- Barrel that carries a small camera under a drone's nose and tilts by hand from level to 45° down.
- Datum: tilt axis, across the aircraft; sight line forward.
- Bearings: open-topped slots 3.2 wide in two saddles, inner faces at x ±6.85; the slots run out to x ±9.5. A deck closes them 1.6 above the axis.
- Rubber rings, 3 bore × 1 section, lie between housing and saddles and should be squeezed by 0.3.
- Nose shell: an arch of radius 5.55 round the level sight line, from 4 ahead of the axis.
- Stop for the lowest position: two ribs at x ±4.9, 6.0 above the axis, behind it.
- Camera: 5.5 square with one corner cut by 1, 4 deep, lens ø3.4 × 0.6, flex cable to the rear. The picture must stay level.
- 100,000 a year.

Tilt, friction and a level picture all have to come from one cheap piece, so I mould barrel, trunnions and stops together in black ABS.

The barrel is 10.8 mm across and reaches 9.4 mm ahead of the axis. It tapers ahead of the axis, so when level it lies 0.2 to 0.3 mm under the nose arch, which stops it from tilting up. Two lugs reach 7 mm behind the axis. At 45° down their upper corners have risen to 7 sin 45° + 1.5 cos 45° = 6.0 mm, and meet the deck's ribs.

The trunnions are 3 mm across. Cheeks at x ±6.15 leave 0.7 mm to the saddles, which squeezes the 1 mm rings by the 0.3 mm asked for.

The camera goes in from behind, into a square pocket 2 mm deep with the same cut corner, so it can't sit rotated in the barrel. The barrel itself is otherwise alike above and below and fits the saddles either way up, and the wrong way would turn the picture upside down. So its rear rim has a notch at the top (+z), 1 mm wide and 0.5 mm deep, to show the fitter which side goes up. To pass the nose arch the barrel goes in lens down, with the notch toward the nose. A 3.6 mm hole ahead of the camera flares to 6 mm, to keep the rim out of the view. The mould opens along the sight line and parts through the trunnions.

The model, in FreeCAD:

```python
"""Camera housing. About its trunnions; it looks along -y."""

import math
import FreeCAD as App
import Part
from FreeCAD import Vector

SIDES = (1, -1)  # left, right
CAMERA_D = 10.8
CAMERA_REACH = 9.4
CAMERA_BACK = 4
TRUNNION_D, CHEEK_X, SADDLE_X, CAMERA_LUG = 3, 6.15, (6.85, 9), (7, 3)
CAMERA_MODULE = 5.5
CAMERA_KEY = 1
CAMERA_POCKET = 2


def tan(degrees):
    return math.tan(math.radians(degrees))


def outline(points, z=0.0, inset=0.0):
    """A closed wire of lines through anticlockwise points, moved in by inset."""
    spots = [Vector(x, y, z) for x, y in points]
    normals = [Vector(0, 0, 1).cross((b - a).normalize()) for a, b in zip(spots, spots[1:] + spots[:1])]
    spots = [p + (m + n) * (inset / (1 + m.dot(n))) for p, m, n in zip(spots, normals[-1:] + normals[:-1], normals)]
    return Part.makePolygon(spots + spots[:1])


def drafted(points, z0, z1, draft):
    """An outline drawn from z0 to z1, narrowing toward z1, where it has its size."""
    return Part.makeLoft([outline(points, z0, -abs(z1 - z0) * tan(draft)), outline(points, z1)], True, True)


def rib(a, b, z0, z1, thick=0.9):
    """A rib from a to b that grows from z0 and is so thick at its free edge z1."""
    dx, dy = b[0] - a[0], b[1] - a[1]
    half = thick / 2 / math.hypot(dx, dy)
    return drafted([(p[0] - t * dy * half, p[1] + t * dx * half) for p, t in ((a, -1), (b, -1), (b, 1), (a, 1))], z0, z1, 0.6)


def turned(profile):
    """A solid of revolution about z through (radius, z) points."""
    points = [Vector(r, 0, z) for r, z in profile]
    return Part.Face(Part.makePolygon(points + points[:1])).revolve(Vector(0, 0, 0), Vector(0, 0, 1), 360)


def camera_section(grow=0.0):
    """The camera module's square, with one corner cut off as a key."""
    h = CAMERA_MODULE / 2 + grow
    return [(-h, -h), (h, -h), (h, h - CAMERA_KEY), (h - CAMERA_KEY, h), (-h, h)]


r, front, (lug_l, lug_w) = CAMERA_D / 2, CAMERA_REACH, CAMERA_LUG
floor = front - 1.3
housing = turned([(r - 1.2, -CAMERA_BACK), (r - 0.07, -CAMERA_BACK), (r, 0), (r - 0.15, front - 0.8), (r - 0.8, front), (3, front), (1.8, front - 0.8), (1.8, floor - CAMERA_POCKET), (r - 1.35, floor - CAMERA_POCKET)])
housing = housing.cut(drafted(camera_section(0.03), floor - CAMERA_POCKET - 0.1, floor, 0.6))  # it keeps the horizon level
for s in SIDES:  # cheeks, trunnions and stop lugs
    trunnion = turned([(0, r - 0.9), (2.7, r - 0.9), (2.7, CHEEK_X), (TRUNNION_D / 2, CHEEK_X), (TRUNNION_D / 2, SADDLE_X[1] - 0.3), (TRUNNION_D / 2 - 0.3, SADDLE_X[1]), (0, SADDLE_X[1])])
    housing = housing.fuse(trunnion.rotated(Vector(0, 0, 0), Vector(0, 1, 0), s * 90))
    housing = housing.fuse(rib((s * (r - 0.6), -lug_w / 2), (s * (r - 0.6), lug_w / 2), 0, -lug_l, 1.0))
housing = housing.cut(rib((0, r - 1.5), (0, r + 0.5), -CAMERA_BACK - 0.5, 0.5 - CAMERA_BACK, 1.0))  # a notch in the rear rim marks the top

result = housing.removeSplitter().rotated(Vector(0, 0, 0), Vector(1, 0, 0), 90)  # turns z to -y
Part.show(result)
```
